- Beam that carries both wheels of one side of a delivery robot and rocks on a cross axle; 400 a year, road salt.
- Datum: midway between the steering pivots, at the underside; x along, y inward, z up, mm.
- Pivots at x ±334.5: upright shafts, two taper bearings each, 47 outside, at z 9 to 24 and 32 to 47.
- Each pivot also has a shaft seal, 47 × 7, at z 1 to 8, and a cap at z 50 on two M4, 59 apart. The cap's cable leaves along the beam, 10° inward, square to the line of the screws.
- Cross axle along y at x 0, z 38: two ball bearings, 55 × 13, outer faces at y -9 and 59.
- Steering motor, 60 across, upright at (-80, 25), flange at z 11, pilot 40, four M5 on 52.
- Clutch under the motor: its V-ring runs on a land in the underside, 74 across, at z 1.5; its tab washer, 42 across, reaches up to z 3.2 and its nut, 38 across, to z 6.4.
- Link's ball eye, 12 wide, M8, at (0, 25, 102).
- Rubber buffers, 30 across, M8, at (±250, 34), seats at z 60.8. Squeezed by 3, they stop the rocking at 6.5° against the deck, whose underside is at z 117.5.
- Wheel arms have levers 45 long, 22 wide; stop them 3° past 60° toe-in and 30° toe-out.
- An angle sensor, M6, reads the pivot at x -334.5.
- Load: 3.7 kN up at either tyre, y -92.5.

The tyre stands outboard of the beam, so each blow twists it as well as bending it. That rules out an open channel, in which 468 N m of free twist would cause several hundred MPa. The beam is a closed box, 36 × 54 mm with 4.5 mm walls. Bending gives 3,700 × 294 / 9,900 = 110 MPa and the twist 33 MPa of shear, together about 125 MPa, or 130 with the draft. A356 in temper T6 yields at 165.

Bearing seats, motor cup, link fork and buffer pads point in several directions, and a sand casting over cores joins them in one piece. Windows of 16 mm in the inner wall hold the cores. Outer walls have 2° of draft, and bores and seats are milled.

The cup has straight walls with full corners, to carry the twist round the motor, and it drains to both sides. Four lugs take 12 mm dowels that stop the levers. Some hole edges will see more than the plain section, so a drop test must prove them.

CAD program (CadQuery, mm):

```python
"""Rocker."""

import math
import cadquery as cq

WHEELBASE = 669
PIVOT_X = WHEELBASE / 2
TOE_IN, TOE_OUT = 60, 30
ROCK = 6.5  # each way, with the buffers squeezed: one wheel climbs 151 mm with the other three on the ground
SHEET = 2.5  # thickness of the deck, which the buffers meet
DECK_Z = 310
UNDER_DECK = DECK_Z - SHEET
CLEAR = {3: 3.4, 4: 4.5, 5: 5.5, 6: 6.6, 8: 9}
PITCH = {3: 0.5, 4: 0.7, 5: 0.8, 6: 1, 8: 1.25}
PRESS = 0.02  # the bearings' seats are this much under size
LEVER, LEVER_W = 45, 22  # length and width of the wheel arms' levers
TAPER_BEARING = (25, 47, 15)
CAST_STOCK, CAST_DRAFT = 2, 2
ROCKER_Z, HUB_Z = 190, 38
ROCKER_AXIS_Z = ROCKER_Z + HUB_Z
BEAM_Y = 25  # of hub, horn and steering motor
BEAM_Y0, BEAM_Y1, BEAM_H, BEAM_WALL = 16, 52, 54, 4.5  # the beam is a cored box
BEAM_TAPER_X, BEAM_END_X, BEAM_END_H = 130, 292, 46  # its top falls between these two places
CORE_WINDOWS, CORE_WINDOW_D, CORE_WINDOW_Z = (-260, -185, 90, 250), 16, 24  # in its inner wall, where the cores are held
KNUCKLE_R, KNUCKLE_H, SHOULDER_Z0, SHOULDER_Z1, SHOULDER_BORE = 36, 50, 24, 32, 41
CAP_SCREW_R = 29.5
HUB_R, HUB_Y0, HUB_Y1, HUB_SHOULDER = 36, -9, 59, 50
ROCKER_BEARING, ROCKER_FLOAT = (30, 55, 13), 0.3  # 6006; only the inner one stands on a shoulder
MOTOR_X, CUP_R, CUP_BORE, CUP_FLOOR, CUP_DRAIN = -80, 42, 64, 11, 8
CUP_FLAT, CUP_RUN = 22, 62  # straight walls with full corners carry the beam's twist round the motor
MOTOR_D = 60
MOTOR_PILOT = 40
MOTOR_PCD = 52
SEAL_LAND_D, SEAL_LAND_Z, NUT_ROOM_D, NUT_ROOM_Z = 74, 1.5, 44, 4  # in the rocker's underside
DOWEL_D = 12
DOWEL_IN = 20
DOWEL_BOSS_R = 13
OVERTRAVEL = 3
HORN_Z, HORN_EYE_Z, HORN_L, HORN_CHEEKS, HORN_SLOT = 113, 102, 28, (8, 15), (12.1, 25)  # a fork, whose inner cheek is tapped; its slot's width and depth
BUFFER_X, BUFFER_Y, BUFFER_D, BUFFER_H, BUFFER_SQUEEZE, PAD_R = 250, 34, 30, 30, 3, 17
PAD_Z = round(HUB_Z + (UNDER_DECK - ROCKER_AXIS_Z - (BUFFER_X + BUFFER_D / 2) * math.sin(math.radians(ROCK))) / math.cos(math.radians(ROCK)) - BUFFER_H + BUFFER_SQUEEZE, 1)
BALL_W = 12
EYE_HOLE = 8.2


def tan(degrees):
    return math.tan(math.radians(degrees))


def sin(degrees):
    return math.sin(math.radians(degrees))


def cos(degrees):
    return math.cos(math.radians(degrees))


def along_x(x):
    """A plane across the robot: its sketch coordinates are y and z."""
    return cq.Workplane("YZ", origin=(x, 0, 0))


def along_y(y):
    """A plane along the robot that looks outward, to -y: its sketch coordinates are x and z."""
    return cq.Workplane("XZ", origin=(0, y, 0))


def level(z):
    return cq.Workplane("XY", origin=(0, 0, z))


def holes(plane, points, d, depth):
    """Round holes that go from the plane into the piece."""
    return plane.pushPoints(points).circle(d / 2).extrude(-depth)


def tapped(z, points, d, depth):
    """Blind tapped holes, drilled three pitches deeper than their thread."""
    return holes(level(z), points, d, depth).union(holes(level(z), points, d - PITCH[d], depth + 3 * PITCH[d]))


def ring_of(pcd, count, first=0):
    return [(pcd / 2 * cos(first + 360 * k / count), pcd / 2 * sin(first + 360 * k / count)) for k in range(count)]


KNUCKLES, PADS = [(-PIVOT_X, 0), (PIVOT_X, 0)], [(-BUFFER_X, BUFFER_Y), (BUFFER_X, BUFFER_Y)]
CAP_TURN = 10  # the cables leave the caps this far inward of the beam, and pass outside the buffers
CAP_SCREWS = [(x + side * CAP_SCREW_R * sin(CAP_TURN) * math.copysign(1, x), side * CAP_SCREW_R * cos(CAP_TURN)) for x, _ in KNUCKLES for side in (-1, 1)]
MOTOR_SCREWS = [(MOTOR_X + x, BEAM_Y + y) for x, y in ring_of(MOTOR_PCD, 4, 45)]
SPOT_FACE, EAR_W, EAR_H = 3.6, 16, 8
EAR_OUT = 7
TIE_HOLES = [(x, BEAM_Y1 + EAR_OUT) for x in (-220, -160, 160, 220)]  # in ears beside the beam, for the fixture and then for cable ties
READER_Z, READER_FACE = (SHOULDER_Z0 + SHOULDER_Z1) / 2, KNUCKLE_R - 2.5
DOWEL_LEAD = OVERTRAVEL + math.degrees(math.asin((LEVER_W + DOWEL_D) / 2 / LEVER))  # from the end of a lever's range to the dowel
DOWELS = [(end * (PIVOT_X + LEVER * sin(turn)), LEVER * cos(turn)) for end in (-1, 1) for turn in (TOE_OUT + DOWEL_LEAD, -TOE_IN - DOWEL_LEAD)]
HOLLOWS = (-BEAM_END_X, MOTOR_X - CUP_R - 4), (HUB_R + 4, BEAM_END_X)
BEAM_DRAINS = [(end * (BEAM_END_X - 9), (BEAM_Y0 + BEAM_Y1) / 2) for end in (-1, 1)]
CUP_DRAIN_AT = (MOTOR_X, CUP_FLOOR + CUP_DRAIN / 2 - 1)
BUFFER_THREAD = 19  # tapped right through, into the beam's drained hollow
HORN_FACE = BEAM_Y - BALL_W / 2 - HORN_CHEEKS[0]  # the seat of the screw's head


def drafted(plan, height):
    """The outline of a thin plan's top, raised with the casting's draft."""
    return plan.faces(">Z").wires().toPending().extrude(height, combine=False, taper=CAST_DRAFT)


def upright(points, r, height):
    """Cast bosses with their draft."""
    return cq.Workplane().pushPoints(points).circle(r).extrude(height, taper=CAST_DRAFT)


def hub_casting(y0, y1):
    lean = HUB_Z * tan(CAST_DRAFT)
    tangent = (HUB_R * cos(CAST_DRAFT), HUB_Z + HUB_R * sin(CAST_DRAFT))
    return (
        along_y(y0)
        .moveTo(-tangent[0], tangent[1])
        .lineTo(-HUB_R - lean, 0)
        .lineTo(HUB_R + lean, 0)
        .lineTo(*tangent)
        .threePointArc((0, HUB_Z + HUB_R), (-tangent[0], tangent[1]))
        .close()
        .extrude(y0 - y1)
    )


def beam_hollow(x0, x1):
    """The room that a core leaves in the beam, with its windows."""
    def roof(x):
        return BEAM_H - BEAM_WALL - (BEAM_H - BEAM_END_H) * max(abs(x) - BEAM_TAPER_X, 0) / (BEAM_END_X - BEAM_TAPER_X)

    middle = (BEAM_Y0 + BEAM_Y1) / 2
    foot = (BEAM_Y1 - BEAM_Y0) / 2 - BEAM_WALL
    head = foot - BEAM_H * tan(CAST_DRAFT)
    side = (
        along_y(0)
        .polyline([(x0, BEAM_WALL), (x1, BEAM_WALL), (x1, roof(x1)), (x0, roof(x0))])
        .close()
        .extrude(-BEAM_Y1)
    )
    windows = (
        along_y(BEAM_Y1)
        .pushPoints([(x, CORE_WINDOW_Z) for x in CORE_WINDOWS if x0 < x < x1])
        .circle(CORE_WINDOW_D / 2)
        .extrude(2 * BEAM_WALL, both=True)
    )
    return (
        along_x(x0)
        .polyline([(middle - foot, 0), (middle + foot, 0), (middle + head, BEAM_H), (middle - head, BEAM_H)])
        .close()
        .extrude(x1 - x0)
        .intersect(side)
        .edges()
        .fillet(BEAM_WALL)
        .union(windows)
    )


def rocker_pattern():
    """The casting's outside."""
    half = [(PIVOT_X - 15, BEAM_Y0), (PIVOT_X - 15, KNUCKLE_R - 8), (BEAM_END_X + 4, BEAM_Y1)]
    outer, inner = ([(-HUB_R, BEAM_Y + side * HUB_R), (MOTOR_X + CUP_FLAT, BEAM_Y + side * CUP_R), (MOTOR_X - CUP_FLAT, BEAM_Y + side * CUP_R), (MOTOR_X - CUP_RUN, y)]
                    for side, y in ((-1, BEAM_Y0), (1, BEAM_Y1)))
    plan = (
        cq.Workplane()
        .polyline(half + [(-x, y) for x, y in reversed(half)])
        .close()
        .extrude(-1)
        .union(cq.Workplane().center(0, BEAM_Y).rect(2 * HUB_R, HUB_Y1 - HUB_Y0 + 4).extrude(-1))
        .union(cq.Workplane().polyline(inner + outer[::-1]).close().extrude(-1))
        .union(cq.Workplane().pushPoints(KNUCKLES).circle(KNUCKLE_R - 0.5).extrude(-1))
        .edges("|Z")
        .filter(lambda e: min(abs(e.Center().y - BEAM_Y0), abs(e.Center().y - BEAM_Y1)) < 0.01)
        .fillet(8)
    )

    # the beam's top falls to both ends
    fall = (BEAM_H - BEAM_END_H) / (BEAM_END_X - BEAM_TAPER_X)
    ridge = BEAM_H + BEAM_TAPER_X * fall
    eaves = ridge - WHEELBASE * fall
    below_top = (
        along_y(0)
        .polyline([(-WHEELBASE, -1), (WHEELBASE, -1), (WHEELBASE, eaves), (0, ridge), (-WHEELBASE, eaves)])
        .close()
        .extrude(2 * BEAM_Y1, both=True)
    )

    ears = (
        cq.Workplane()
        .pushPoints([(x, BEAM_Y1) for x, _ in TIE_HOLES])
        .slot2D(2 * EAR_OUT + EAR_W, EAR_W, 90)
        .extrude(EAR_H, taper=CAST_DRAFT)
    )

    lugs = cq.Workplane()  # lugs for the stops, on the knuckle and against the beam
    for x, y in DOWELS:
        for root_x, root_y in [(math.copysign(PIVOT_X, x), 0)] + [(x, BEAM_Y)] * (abs(x) < PIVOT_X):
            run = math.hypot(x - root_x, y - root_y)
            turn = math.degrees(math.atan2(y - root_y, x - root_x))
            lugs = lugs.union(
                cq.Workplane(origin=((root_x + x) / 2, (root_y + y) / 2, 0))
                .slot2D(run + 2 * DOWEL_BOSS_R, 2 * DOWEL_BOSS_R, turn)
                .extrude(-1)
            )

    horn_w = sum(HORN_CHEEKS) + BALL_W + 2 * CAST_STOCK + 1
    horn = (
        cq.Workplane(origin=(0, HORN_FACE - CAST_STOCK - 1 + horn_w / 2, HUB_Z + HUB_R - 6))
        .placeSketch(cq.Sketch().rect(HORN_L, horn_w).vertices().fillet(5))
        .extrude(HORN_Z + CAST_STOCK + 6 - HUB_Z - HUB_R, taper=CAST_DRAFT)
    )

    cup = cq.Solid.makeCone(
        CUP_BORE / 2, CUP_BORE / 2 + BEAM_H * tan(CAST_DRAFT), BEAM_H,
        pnt=cq.Vector(MOTOR_X, BEAM_Y, CUP_FLOOR + CAST_STOCK),
    )

    return (
        drafted(plan, BEAM_H)
        .intersect(below_top)
        .union(ears)
        .union(upright(KNUCKLES, KNUCKLE_R, KNUCKLE_H + CAST_STOCK))
        .union(upright(PADS, PAD_R, PAD_Z + CAST_STOCK))
        .union(drafted(lugs, DOWEL_IN + BEAM_WALL))
        .union(hub_casting(HUB_Y0 - CAST_STOCK - 2, HUB_Y1 + CAST_STOCK + 2))
        .union(horn)
        .cut(cq.Workplane(obj=cup))
    )


rocker = rocker_pattern()
for ends in HOLLOWS:
    rocker = rocker.cut(beam_hollow(*ends))
for points, z, d in ((KNUCKLES, KNUCKLE_H, 80), (PADS, PAD_Z, 36), ([(0, BEAM_Y)], HORN_Z, 56)):  # faced tops
    rocker = rocker.cut(holes(level(z + 5), points, d, 5))
rocker = (
    rocker
    .cut(holes(level(KNUCKLE_H), KNUCKLES, TAPER_BEARING[1] - PRESS, KNUCKLE_H - SHOULDER_Z1))
    .cut(holes(level(KNUCKLE_H), KNUCKLES, SHOULDER_BORE, KNUCKLE_H))
    .cut(holes(level(SHOULDER_Z0), KNUCKLES, TAPER_BEARING[1] - PRESS, SHOULDER_Z0))
    .cut(tapped(KNUCKLE_H, CAP_SCREWS, 4, 9))
    .cut(holes(level(PAD_Z), PADS, 8, BUFFER_THREAD))
    .cut(cq.Workplane(origin=(0, BEAM_Y, HORN_Z - HORN_SLOT[1])).box(HORN_L, *HORN_SLOT, centered=(True, True, False)))
    .cut(holes(along_y(HORN_FACE - 3), [(0, HORN_EYE_Z)], 16, 3))
    .cut(holes(along_y(HORN_FACE), [(0, HORN_EYE_Z)], EYE_HOLE, HORN_CHEEKS[0]))
    .cut(holes(along_y(BEAM_Y), [(0, HORN_EYE_Z)], 8, BALL_W + HORN_CHEEKS[1]))
    .cut(holes(level(BEAM_H), [(MOTOR_X, BEAM_Y)], CUP_BORE - 2, BEAM_H - CUP_FLOOR))
    .cut(holes(level(CUP_FLOOR), [(MOTOR_X, BEAM_Y)], MOTOR_PILOT + 0.05, CUP_FLOOR))
    .cut(holes(level(CUP_FLOOR), MOTOR_SCREWS, CLEAR[5], CUP_FLOOR))
    .cut(holes(level(SPOT_FACE), MOTOR_SCREWS, 11, SPOT_FACE))
    .cut(holes(level(EAR_H), TIE_HOLES, CLEAR[5], EAR_H))
    .cut(holes(level(SEAL_LAND_Z), [(MOTOR_X, BEAM_Y)], SEAL_LAND_D, SEAL_LAND_Z))
    .cut(holes(level(NUT_ROOM_Z), [(MOTOR_X, BEAM_Y)], NUT_ROOM_D, NUT_ROOM_Z))
)
for y in (BEAM_Y - CUP_R, BEAM_Y + MOTOR_D / 2):  # the motor's cup drains to both sides
    rocker = rocker.cut(holes(along_y(y), [CUP_DRAIN_AT], CUP_DRAIN, CUP_R - MOTOR_D / 2))
rocker = (
    rocker
    .cut(holes(level(2 * BEAM_WALL), BEAM_DRAINS, CLEAR[5], 2 * BEAM_WALL))
    .cut(holes(level(DOWEL_IN), DOWELS, DOWEL_D - PRESS, DOWEL_IN))
)
for y in (HUB_Y0 - 6, HUB_Y1):  # faced ends of the hub
    rocker = rocker.cut(cq.Workplane(origin=(0, y, 0)).box(2 * HUB_R + 6, 6, 90, centered=(True, False, False)))
rocker = rocker.cut(holes(along_y(HUB_Y0), [(0, HUB_Z)], HUB_SHOULDER, HUB_Y1 - HUB_Y0))
for y, deeper in ((HUB_Y0, ROCKER_FLOAT), (HUB_Y1 - ROCKER_BEARING[2], 0)):
    rocker = rocker.cut(holes(along_y(y), [(0, HUB_Z)], ROCKER_BEARING[1] - PRESS, ROCKER_BEARING[2] + deeper))
rocker = (
    rocker
    .cut(holes(along_y(0), [(-PIVOT_X, READER_Z)], 6, KNUCKLE_R + 1))  # for the angle sensor and its nut
    .cut(holes(along_y(READER_FACE), [(-PIVOT_X, READER_Z)], 13, 3))
)

result = rocker
```
